This piece closes the front of the gear case at a welding robot's elbow, carries the reducer that rolls the forearm, and shields its turning output from spatter. From the roll axis, to the right and up, the elbow's flat joint face has M6 threads at (±57, ±61), (−98, 36) and (−98, −19) mm and 4 mm dowels at (−36, 56) and (36, −56), with greased gears behind it out to a 46 mm pinion at (−67, 8). The reducer seats 12 mm ahead of that face with an 85 mm spigot, a 115 mm body and twelve M5 threads on a 100 mm circle; its 142 mm output turns from 39 to 62 mm ahead, where the forearm begins, the joint bends with up to 470 N·m, and 1,000 are needed a year.

Every hollow opens to the front or the rear, so the housing can be sand cast in A356 without cores and milled from both faces.

A 15 mm flange, spot-faced to 13 mm under its screws, covers gears and pinion. Inside it a 12 mm bulkhead takes the reducer. Its screws enter from the rear with heads sunk 5.5 mm, since that face must lie flat on the elbow.

A drum about 156 mm across surrounds the output with 1.5 mm of air and a wall of about 5 mm at the rim. It ends 60 mm ahead, 2 mm short of the forearm. The output doesn't touch it, so the load passes only through the bulkhead and flange. The 470 N·m bends the joint sideways; on the four screws at the drum's corners, over their 114 mm spacing across, that is 2.1 kN each.

One dowel sits in a reamed hole. The other has a slot that points at the first, so the holes' spacing may vary by 0.5 mm. An M8 threaded hole beside the drum lets old grease out.

CAD program (CadQuery, mm):

```python
"""Roll housing. x points right, y forward and z up; the roll axis runs along y at x = 0, z = 100, and the joint face lies at y = 148."""

import math
import cadquery as cq

ROLL_Z = 100
DRAFT = math.tan(math.radians(1.2))
STOCK = 3
SLOT_PLAY = (0.5, 0.01)  # of a dowel, each way along its slot and across it
CLEAR = {5: 5.5, 6: 6.6}
MARK = (4, 2)  # width and depth of the zero marks: on each axis two of them line up at 0 degrees
WAVE32 = dict(case_d=115, spigot_d=85, pcd=100, out_d=142, screw=5, screws=12)
ELBOW_PARTING = 24
DRUM_R = 78
DRUM_Y = 208
BULKHEAD_Y = (148, 160)
POINT = math.tan(math.radians(20))


def outline(level, corners):
    """The wire through corners (x, z, radius) at y = level."""
    points = [cq.Vector(x, z) for x, z, _ in corners]
    wire = cq.Workplane("XZ", origin=(0, level, 0))
    for k, (here, (_, _, radius)) in enumerate(zip(points, corners)):
        back, on = (points[k - 1] - here).normalized(), (points[(k + 1) % len(points)] - here).normalized()
        half = back.getAngle(on) / 2
        leg = radius / math.tan(half)
        start, end = here + back * leg, here + on * leg
        wire = wire.lineTo(start.x, start.y) if k else wire.moveTo(start.x, start.y)
        if radius:
            middle = here + (back + on).normalized() * (radius / math.sin(half) - radius)
            wire = wire.threePointArc((middle.x, middle.y), (end.x, end.y))
    return wire.close().val()


def inset(corners, by):
    """Anticlockwise corners, moved inward."""
    points, moved = [cq.Vector(x, z) for x, z, _ in corners], []
    for k, (here, (_, _, radius)) in enumerate(zip(points, corners)):
        a, b = (here - points[k - 1]).normalized(), (points[(k + 1) % len(points)] - here).normalized()
        to = here + cq.Vector(-a.y - b.y, a.x + b.x) * (by / (1 + a.dot(b)))
        moved.append((to.x, to.y, radius and radius - math.copysign(by, a.cross(b).z)))
    return moved


def turned(profile, at=(0, 0, ROLL_Z)):
    """The solid of revolution about y of corners (radius, y)."""
    return cq.Workplane("XY", origin=at).polyline(profile).close().revolve(360, (0, 0, 0), (0, 1, 0))


GEARCASE = [(-66, 32, 10), (ELBOW_PARTING, 29, 0), (65, 31, 10), (65, 169, 10), (ELBOW_PARTING, 171, 0),
            (-64, 168, 10), (-72, 150, 12), (-109, 147, 20), (-109, 70, 20), (-70, 62, 14)]
ROLL_SCREWS = [(57, 161), (-57, 161), (-57, 39), (57, 39), (-98, 136), (-98, 81)]
ROLL_DOWELS = [(-36, 156), (36, 44)]
ROLL_FLANGE_Y = BULKHEAD_Y[0] + 13
ROLL_PLUG = (-87, 108)
DRUM_STEP_Y = BULKHEAD_Y[1] + 10
J4_CASE_HEAD_Y = BULKHEAD_Y[0] + 5.5
ROLL_WEB_Y = BULKHEAD_Y[0] + 6
ROLL_PARTING = ROLL_WEB_Y + 1

# a cast block: the outline holds at the parting, and narrows from there by the draft
rear, front = BULKHEAD_Y[0] - STOCK, DRUM_Y + STOCK
sections = [outline(y, inset(GEARCASE, abs(y - ROLL_PARTING) * DRAFT)) for y in (rear, ROLL_PARTING, ROLL_FLANGE_Y + 2)]
gearcase = cq.Workplane(obj=cq.Solid.makeLoft(sections, True)).faces(">Y").edges().fillet(3)
drum = turned([(0, rear), (DRUM_R + 0.2, rear), (DRUM_R + 0.5, ROLL_PARTING), (DRUM_R - 0.8, front), (0, front)])
housing = gearcase.union(drum)

# joint face
joint = cq.Workplane("XZ", origin=(0, BULKHEAD_Y[0], 0))
housing = housing.cut(joint.center(0, ROLL_Z).rect(300, 300).extrude(5))

# rim, room for the J4 output, room for the J4 case, and the J4 case seat with its lead-in
rim_r, out_r = DRUM_R + 7, (WAVE32["out_d"] + 3) / 2
case_r, seat_r = (WAVE32["case_d"] + 1) / 2, WAVE32["spigot_d"] / 2
housing = housing.cut(turned([
    (0, BULKHEAD_Y[0] - 0.5), (seat_r, BULKHEAD_Y[0] - 0.5), (seat_r, BULKHEAD_Y[1] - 1), (seat_r + 1, BULKHEAD_Y[1]),
    (case_r, BULKHEAD_Y[1]), (case_r, DRUM_STEP_Y), (out_r, DRUM_STEP_Y), (out_r, DRUM_Y),
    (rim_r, DRUM_Y), (rim_r, DRUM_Y + 5), (0, DRUM_Y + 5),
]))

# screws to the elbow, grease outlet, and J4 case screws
housing = (
    housing.copyWorkplane(joint).pushPoints(ROLL_SCREWS).hole(CLEAR[6])
    .copyWorkplane(joint).pushPoints([ROLL_PLUG]).hole(8)
    .copyWorkplane(joint).center(0, ROLL_Z).polarArray(WAVE32["pcd"] / 2, 15, 360, WAVE32["screws"])
    .cboreHole(CLEAR[WAVE32["screw"]], 9.5, J4_CASE_HEAD_Y - BULKHEAD_Y[0])
)

# seats of the screws and plug seat
flange = cq.Workplane("XZ", origin=(0, ROLL_FLANGE_Y, 0))
housing = (
    housing.copyWorkplane(flange).pushPoints(ROLL_SCREWS).circle(11 / 2).cutBlind(ROLL_FLANGE_Y - DRUM_Y)
    .copyWorkplane(flange).pushPoints([ROLL_PLUG]).circle(12 / 2).cutBlind(ROLL_FLANGE_Y - DRUM_Y)
)

# locating dowel: reamed, after a drill that goes 1 deeper
(dowel_x, dowel_z), (slot_x, slot_z) = ROLL_DOWELS
housing = housing.cut(turned(
    [(0, 0), (2, 0), (2, 7), (1.9, 7), (1.9, 8), (0, 8 + POINT * 1.9)],
    at=(dowel_x, BULKHEAD_Y[0], dowel_z),
))

# clocking dowel: its slot points toward the dowel that locates it
slot_angle = math.degrees(math.atan2(dowel_z - slot_z, dowel_x - slot_x))
housing = (
    housing.copyWorkplane(joint).center(slot_x, slot_z)
    .slot2D(4 + 2 * SLOT_PLAY[0], 4 + 2 * SLOT_PLAY[1], slot_angle).cutBlind(-7)
)

# zero mark
mark = (
    cq.Workplane("XZ", origin=(0, DRUM_Y - MARK[1], ROLL_Z + DRUM_R - 4))
    .rect(MARK[0], 8 + MARK[0]).extrude(-(MARK[1] + 1))
)
housing = housing.cut(mark)

result = housing
```
